- Fills the gap between two aluminium plates of a racing quadcopter at four places where no arm lies between them.
- The gap is 5 mm, set by the arms that lie elsewhere between the same plates.
- An M3 screw passes through on the way to a threaded post above, and is tightened hard. The spacer takes the clamping force.
- At two of the places the edge of an arm passes 4.2 mm from the screw's axis.
- Dry indoor and outdoor use, with vibration.
- 1,200 a year.

With the screw tight, a short spacer would bend the plates and a long one would leave the arms loose. So the length is the arms' own 5 mm, faced on a lathe.

I part it from 5 mm hexagon brass, C360, which cuts freely at this quantity. The corners reach 2.9 mm from the axis, leaving 1.3 mm to the neighbouring arm; an 8 mm round spacer would leave only 0.2 mm, which the play of the screws in their holes can use up.

A plain 3.2 mm hole runs through, because the thread is in the post above. The chamfered end faces keep about 11.5 mm², so even 1,000 N of clamping gives only 87 MPa. Turned 0.4 mm chamfers take the burrs off the corners.

The part in CadQuery (millimetres):

```python
"""Spacer."""

import math
import cadquery as cq

M3_CLEAR = 3.2
ARM_T = 5
POST_AF = 5
POST_CHAMFER = 0.4


def hex_bar(length):
    """Hexagon bar with turned chamfers."""
    corner = POST_AF / math.sqrt(3) + 0.01
    turned = (
        cq.Workplane("XZ")
        .polyline([
            (0, 0),
            (corner - POST_CHAMFER, 0),
            (corner, POST_CHAMFER),
            (corner, length - POST_CHAMFER),
            (corner - POST_CHAMFER, length),
            (0, length),
        ])
        .close()
        .revolve(360, (0, 0), (0, 1))
    )
    return (
        cq.Workplane("XY")
        .polygon(6, 2 * POST_AF / math.sqrt(3))
        .extrude(length)
        .intersect(turned)
    )


result = hex_bar(ARM_T).faces(">Z").workplane().hole(M3_CLEAR)
```
